Two small pulleys turn the main cord inside a prosthetic hand, which makes 400 a year. The cord is a 1.2 mm polyethylene braid, pulls with up to 250 N and wraps up to half way round, so a pulley's axle sees up to 500 N. Each pulley turns less than half a turn at a grip. It carries a pressed-in wrapped bush, 4.5 mm outside and 3 mm long, on a 3 mm pin, between cheeks 3.4 mm apart. A fixed keeper stands 5.3 mm from the axis to stop the cord from jumping off.

With 500 N on the axle and only 5.3 mm to the keeper, the rim can't grow, so the material has to be strong. It is turned from 7075 bar, with groove and bore in one chucking to keep them concentric.

The rim is 9.6 mm across. That leaves 0.5 mm to the keeper, less than half the cord, so the cord can't slip between. The groove is 2 mm wide with a round floor, and 1.1 mm deep, which takes nearly the whole cord. Its root of 7.4 mm leaves 1.45 mm of metal round the bush.

The width is 3 mm, the same as the bush, with 0.2 mm to each cheek. The bush carries 500 / (3 × 3) = 56 MPa, acceptable for a PTFE-lined bush at so slow a turn. The sides may brush the cheeks, so the surface is hard anodised. Tumbling first takes off edges that would cut the braid. The bore is bored to 4.5 H7 and plugged while the rest is anodised: a coat 0.03 mm thick would close it by about 0.03 mm, and the bush, which takes its size from its seat, could then pinch the pin.

The model, in build123d:

```python
"""Sheave."""

from build123d import *

SHEAVE_BUSH = (3, 4.5, 3)
SHEAVE_D = 9.6
SHEAVE_ROOT = 7.4
SHEAVE_WIDTH = 3
SHEAVE_GROOVE = 2

with BuildPart() as sheave:
    with BuildSketch(Plane.XZ):
        Rectangle(SHEAVE_D / 2, SHEAVE_WIDTH, align=(Align.MIN, Align.CENTER))
        with Locations((SHEAVE_ROOT / 2 + SHEAVE_GROOVE, 0)):
            SlotOverall(2 * SHEAVE_GROOVE, SHEAVE_GROOVE, mode=Mode.SUBTRACT)
    revolve(axis=Axis.Z)
    Hole(SHEAVE_BUSH[1] / 2)

result = sheave.part
```
